A robot's head pans and tilts on two hollow servos. This bracket stands on the pan servo and carries the tilt servo. Datum: centre of the pan servo's output face, z up along the pan axis.
- Pan output: 31 mm in diameter, with a 13 mm bore and four M3 threads on a 24 mm circle, at 45 degrees to x.
- Tilt servo: 46 mm in diameter, 40 mm long, its axis along x at z 66. Its back lies in the plane x −20, with four M3 threads on a 36 mm circle at 45 degrees and a 13 mm bore.
- A camera lead with a USB-C plug passes up through the pan bore and needs a smooth edge.
- Loads: either servo's peak of 5 Nm; a head of 0.9 kg.
- Room: 38 mm all round the pan axis, inside a neck cover.
- 120 a year.

The two mounting faces stand square to each other, so one bent angle joins them. It is laser-cut from 4 mm S355, bent at an inside radius of 4 mm, drilled and zinc-plated.

The wall's inner face is at x −20, against the servo's back, and rises to z 85. The bracket is 42 mm wide, so its outer corners turn at a radius of 32 mm, inside the neck cover. The foot ends at x 14, just past the pan servo's screws.

The narrowest place is the foot at the pan axis, where the bore leaves 27 mm. A peak of 5 Nm twisting that strip gives about 35 MPa in shear, a sixth of what the steel yields at.

The bore in the foot is 15 mm, so that a grommet can line it and still pass the plug. The wall has the same bore on the tilt axis.

CAD program (FreeCAD, mm):

```python
"""Neck bracket."""

import math
import FreeCAD as App
import Part
from FreeCAD import Vector

CLEAR = {2: 2.4, 3: 3.4, 4: 4.5, 5: 5.5, 6: 6.6, 8: 9}
NECK_PLATE_Z = 1172
NECK_PLATE = 6
TILT_Z = 1284
SERVO_LENGTH = 40
SERVO_CIRCLE = 36
HORN_CIRCLE = 24
BUSH_D = 15
BRACKET = 4
BRACKET_R = 4


def polar(d, angles):
    return [(d / 2 * math.cos(math.radians(a)), d / 2 * math.sin(math.radians(a))) for a in angles]


def both(angles):
    return [way * a for a in angles for way in (1, -1)]


def drill(points, out, d, depth):
    """Cutters for holes from points on a face that looks along out, 1 mm over at each end."""
    return [Part.makeCylinder(d / 2, depth + 2, at + out, -out) for at in points]


def bent(corners, thickness, radius):
    """The section in XZ of a sheet that runs down, then along +X, with its inside bend radius."""
    (left, top), (_, bottom), (right, _) = corners
    outer = radius + thickness
    x, z = left + outer, bottom + outer  # centre of the bend
    diagonal = Vector(-1, 0, -1).normalize()
    middle = Vector(x, 0, z)
    a, b = Vector(left, 0, top), Vector(left, 0, z)
    c, d = Vector(x, 0, bottom), Vector(right, 0, bottom)
    e, f = Vector(right, 0, bottom + thickness), Vector(x, 0, bottom + thickness)
    g, h = Vector(left + thickness, 0, z), Vector(left + thickness, 0, top)
    edges = [
        Part.LineSegment(a, b).toShape(),
        Part.Arc(b, middle + diagonal * outer, c).toShape(),
        Part.LineSegment(c, d).toShape(),
        Part.LineSegment(d, e).toShape(),
        Part.LineSegment(e, f).toShape(),
        Part.Arc(f, middle + diagonal * radius, g).toShape(),
        Part.LineSegment(g, h).toShape(),
        Part.LineSegment(h, a).toShape(),
    ]
    return Part.Face(Part.Wire(edges))


PAN_Z = NECK_PLATE_Z + NECK_PLATE + SERVO_LENGTH
SERVO_WALL = SERVO_LENGTH / 2 + BRACKET
NECK_FOLD = [(-SERVO_WALL, TILT_Z - PAN_Z + 19), (-SERVO_WALL, 0), (14, 0)]


def square(circle):
    return polar(circle, both((45, 135)))


rise, wall = TILT_Z - PAN_Z, -SERVO_LENGTH / 2
UP, INLINE = Vector(0, 0, 1), Vector(1, 0, 0)

bracket = bent(NECK_FOLD, BRACKET, BRACKET_R)
bracket.translate(Vector(0, -21, 0))
bracket = bracket.extrude(Vector(0, 42, 0))

holes = drill([Vector(x, y, BRACKET) for x, y in square(HORN_CIRCLE)], UP, CLEAR[3], BRACKET)
holes += drill([Vector(wall, y, rise + z) for z, y in square(SERVO_CIRCLE)], INLINE, CLEAR[3], BRACKET)
holes += drill([Vector(0, 0, BRACKET)], UP, BUSH_D, BRACKET)
holes += drill([Vector(wall, 0, rise)], INLINE, BUSH_D, BRACKET)

result = bracket.cut(holes)
Part.show(result)
```
